On the outside of a rover's main suspension bracket, a 17 mm bore is left open. This part closes it against sand.

Requirements, from the bracket's outer face and the bore's axis:
- The face round the bore is a boss 39 mm across.
- It has six M3 threads on a 14.5 mm radius, the first at 30°.
- The bore is free for at least 10 mm behind the face.
- The part takes an M10 × 1 screw plug on the axis, with a thread 8 mm long and a head 14 mm across and 3 mm high.
- A wheel can swing past 11 mm outside the face, so nothing may come near that.
- It carries no load beyond its own screws, and lives in sand, dust and splashes.
- Four are needed a year.

This is a round lid, so I turn it from 6061 bar and paint it. The flange is 38 mm across, just inside the boss, and 4 mm thick. Six 3.4 mm holes match the bracket's threads.

The plug needs more thread than a 4 mm flange can give. A spigot 4 mm long enters the bracket's bore and solves that: it lengthens the thread to 6 mm and also centres the cap. It is 16.95 mm across, a slip fit in the 17 mm bore, and leaves 3.5 mm of wall round the thread. Spigot and thread are masked before painting: the fit has only 0.025 mm to a side, less than a usual coat of paint.

A recess 15 mm wide and 2 mm deep lets the plug's head down, so that it stands only 1 mm proud. With low button heads on the M3 screws, the highest point is about 5.7 mm off the bracket. The passing wheel keeps more than 5 mm of air.

The model, in CadQuery:

```python
"""Rocker cap."""

import cadquery as cq

lead_in = 0.5
shaft_pilot = 17
cap_circle = 14.5
cap_t, plug_z = 4, 2

# flange
result = cq.Workplane("XY").circle(38 / 2).extrude(cap_t).faces("|Z").edges().chamfer(lead_in)

# pilot spigot
result = (
    result.faces("<Z").workplane()
    .circle((shaft_pilot - 0.05) / 2).extrude(4)
    .faces("<Z").edges().chamfer(lead_in)
)

# stepped bore, with its outer edges chamfered
result = (
    result.faces(">Z").workplane(origin=(0, 0, 0))
    .cboreHole(10, 15, cap_t - plug_z)
    .edges(cq.selectors.RadiusNthSelector(0)).chamfer(lead_in)
    .faces(">Z").edges(cq.selectors.RadiusNthSelector(0)).chamfer(lead_in)
)

# screw holes
result = (
    result.faces(">Z").workplane(origin=(0, 0, 0))
    .polarArray(cap_circle, 30, 360, 6)
    .hole(3.4, cap_t)
)
```
